- Insulates one stator tooth at the rear end of the core, guides its coil and supports a circuit board.
- Datum: end of the core, z = 0; x runs outward along the tooth from the motor axis.
- Tooth: 4.4 mm wide, coil space from x = 16.3 to 24.2. In the last 1.5 mm of the core the slots are 0.85 mm wider on each side and reach out to x = 25.05, and the tooth has no shoe at its tip.
- Slot film: 0.19 mm thick, ending at z = 0.
- Coil: four layers, 2.8 mm deep; wire 0.71 mm bare, 0.789 mm enamelled. One wire end rises at x = 24.6 to z = 6.2, at y = 3.9 on half the teeth and -3.9 on the rest.
- Board: underside at z = 4.6, 1.2 mm thick, with a 1.6 mm wide edge slot at x = 26.3, y = -2. It must find its place before it meets the wires.
- Neighbouring teeth every 30°; rotor bore radius 15.4 mm.
- Winding at up to 120 °C.
- 600,000 a year.

Hot wire lies against this piece and it has thin walls, so it is moulded in flame-retardant PBT with 30% glass.

- The saddle is 1 mm high and 4.78 mm wide, flush with the film on both flanks, so the wire meets no step. Its edges are rounded to R0.9.
- Skirts 0.8 mm thick drop 1.4 mm into the wider slots. They straddle the tooth with 0.05 mm of play on each side, so the winding jig must hold the piece down until the coil does. They also lengthen the path from wire to iron behind the film.
- The inner cheek is 3 mm high, enough for the coil where the slot is narrow. The outer one is 4.6 mm high and carries the board clear of the coil, which ends at 3.8 mm.
- Two slots, 0.75 mm wide, hold the wire end upright on either side; an enamelled wire at its largest is pinched by 0.04 mm.
- A 1.4 mm peg rises to z = 7.2, 1 mm above the wires, so the board finds it first.

CAD program (FreeCAD, mm):

```python
"""Rear insulator. The connection board lies on its outer cheek. Two slots hold a coil's end upright; the peg finds the board before the wires do."""

import math
import FreeCAD as App
import Part
from FreeCAD import Vector

DRAFT = 0.5
STACK_Z = 20
STACK_L = 40
TOOTH_W = 4.4
SHOE_X = 16.3
YOKE_X = 24.2
SLOT_R = 0.3
SKIRT_T = 0.8
SKIRT_H = 1.4
LINER_T = 0.19
SADDLE_H, SADDLE_R, CHEEK_T, INNER_CHEEK, OUTER_CHEEK = 1, 0.9, 0.9, (8.1, 3), (12.6, 4.2)  # a cheek is (wide, high), but here the outer one rises to the board instead
REAR_CHEEK_T = 2
LEAD_AT = (24.6, 3.9)
GUIDE_W = 0.75
PEG_D, PEG_AT, PEG_PROUD = 1.4, (26.3, -2), 1.4
RING_BOARD_Z = 64.6
RING_BOARD_T = 1.2


def lean(height, angle):
    return height * math.tan(math.radians(angle))


def rounded(corners):
    """A face from corners (x, y, radius)."""
    points = [Vector(x, y, 0) for x, y, radius in corners]
    arcs, ends = [], []
    for i, (x, y, radius) in enumerate(corners):
        corner = points[i]
        if not radius:
            arcs.append(None)
            ends.append((corner, corner))
            continue
        back = (points[i - 1] - corner).normalize()
        ahead = (points[(i + 1) % len(points)] - corner).normalize()
        half = back.getAngle(ahead) / 2
        start = corner + back * (radius / math.tan(half))
        end = corner + ahead * (radius / math.tan(half))
        middle = corner + (back + ahead).normalize() * (radius / math.sin(half) - radius)
        arcs.append(Part.Arc(start, middle, end).toShape())
        ends.append((start, end))
    edges = []
    for i, arc in enumerate(arcs):
        if arc:
            edges.append(arc)
        edges.append(Part.LineSegment(ends[i][1], ends[(i + 1) % len(ends)][0]).toShape())
    return Part.Face(Part.Wire(edges))


def section(points):
    """A half section to revolve about z, from corners (radius, z)."""
    corners = [Vector(radius, 0, z) for radius, z in points]
    return Part.Face(Part.makePolygon(corners + corners[:1]))


def cheek(x, thick, wide, high):
    """A drafted plate with rounded corners, from x outwards."""
    wires = []
    for z in (0, high):
        inset = lean(z, DRAFT)
        x1, x2, y, radius = x + inset, x + thick - inset, wide / 2 - inset, 0.3 - inset
        face = rounded([(x1, -y, radius), (x2, -y, radius), (x2, y, radius), (x1, y, radius)])
        wires.append(face.translated(Vector(0, 0, z)).OuterWire)
    return Part.makeLoft(wires, True, True)


def tooth_insulator(thick, high):
    """The end cap of the tooth along +x, with an outer cheek of this size; z = 0 lies on the stack, and the skirts straddle the tooth with a little play."""
    inner, outer, flank = SHOE_X + LINER_T, YOKE_X - LINER_T, TOOTH_W / 2
    near, far = INNER_CHEEK[0] / 2 - 0.15, OUTER_CHEEK[0] / 2 - 0.15
    skirt = rounded([(SHOE_X, near, 0), (SHOE_X - SKIRT_T, near, 0), (SHOE_X - SKIRT_T, flank - SKIRT_T, SLOT_R), (YOKE_X + SKIRT_T, flank - SKIRT_T, SLOT_R),
                     (YOKE_X + SKIRT_T, far, 0), (YOKE_X, far, 0), (YOKE_X, flank, SLOT_R), (SHOE_X, flank, SLOT_R)])
    skirt = skirt.extrude(Vector(0, 0, -SKIRT_H))
    width = TOOTH_W + 2 * LINER_T
    saddle = Part.makeBox(outer - inner + 1, width, SADDLE_H, Vector(inner - 0.5, -width / 2, 0))
    saddle = saddle.makeFillet(SADDLE_R, [e for e in saddle.Edges if e.CenterOfMass.z > SADDLE_H - 0.01 and e.BoundBox.YLength < 0.01])
    return saddle.multiFuse([
        cheek(inner - CHEEK_T, CHEEK_T, INNER_CHEEK[0], INNER_CHEEK[1]),
        cheek(outer, thick, OUTER_CHEEK[0], high),
        skirt,
        skirt.mirror(Vector(0, 0, 0), Vector(0, 1, 0)),
    ]).removeSplitter()


seat = RING_BOARD_Z - STACK_Z - STACK_L
tip, r = seat + RING_BOARD_T + PEG_PROUD, PEG_D / 2
cap = tooth_insulator(REAR_CHEEK_T, seat)

for side in (-1, 1):
    x, y = LEAD_AT[0], side * LEAD_AT[1]
    mouth, half = x - 2 * GUIDE_W, GUIDE_W / 2
    a, b = Vector(mouth, y - half, SADDLE_H), Vector(x, y - half, SADDLE_H)
    c, d = Vector(x, y + half, SADDLE_H), Vector(mouth, y + half, SADDLE_H)
    slot = Part.Wire([
        Part.LineSegment(a, b).toShape(),
        Part.Arc(b, Vector(x + half, y, SADDLE_H), c).toShape(),
        Part.LineSegment(c, d).toShape(),
        Part.LineSegment(d, a).toShape(),
    ])
    cap = cap.cut(Part.Face(slot).extrude(Vector(0, 0, seat)))

peg = section([(0, 0), (r + lean(seat, DRAFT), 0), (r, seat), (r - 0.02, tip - r), (r / 2, tip), (0, tip)])
peg = peg.revolve(Vector(0, 0, 0), Vector(0, 0, 1), 360)
cap = cap.fuse(peg.translated(Vector(*PEG_AT, 0))).removeSplitter()

result = cap
Part.show(result)
```
